On our mower's deck lift, an actuator pushes an 8 mm screw that spans two levers. The actuator's eye is 16 mm wide and must stay in the middle of the span. Otherwise it slides along the screw and loads one lever more than the other.

The free space along the screw is 46.6 mm, between the outer lever's inner face and the side of a tie-rod fork. We want one identical piece on each side of the eye, 1,600 a year.

The levers are welded, so leave about 0.8 mm of play per side; the joint turns through 50 degrees and must not bind. The actuator's eye is 19 mm across. The push itself goes through the screw, and your piece sees only light side thrust, in wet grass and dust.

The length follows from the gap: (46.6 - 16) / 2 - 0.8 = 14.5 mm. The rest is free, and a plain sleeve does the job.

I make the bore 9, which leaves 1 mm on the 8 mm screw. The sleeve then hangs loose and cannot carry the actuator's push or bind when the screw bends. An outside diameter of 14 gives a 2.5 mm wall and a broad ring to bear on the eye, yet stays inside the eye's 19.

Side thrust is small, so strength does not choose the material. At 1,600 a year, cutting time does: free-cutting steel bar is drilled and parted off on a lathe in one go. Zinc plating keeps rust from jamming the sleeve on its screw.

The model, in CadQuery:

```python
"""Actuator spacer."""

import cadquery as cq

THICK = 6
GAP = 0.8
PIVOT_TUBE_X = (258.5, 306.5)
BUSH_WALL = 1
OUTER_X = PIVOT_TUBE_X[1] + BUSH_WALL + GAP + THICK / 2
INNER_X = PIVOT_TUBE_X[0] - BUSH_WALL - GAP - THICK / 2
EYE_W = 16
FORK_W = 16
SPACER_D = 14
SPACER_BORE = 9
SPACER_L = (OUTER_X - THICK / 2 - INNER_X - FORK_W / 2 - EYE_W) / 2 - GAP
outside = SPACER_D
bore = SPACER_BORE
length = SPACER_L

tube = cq.Workplane("XY").circle(outside / 2).circle(bore / 2).extrude(length)

result = tube
```
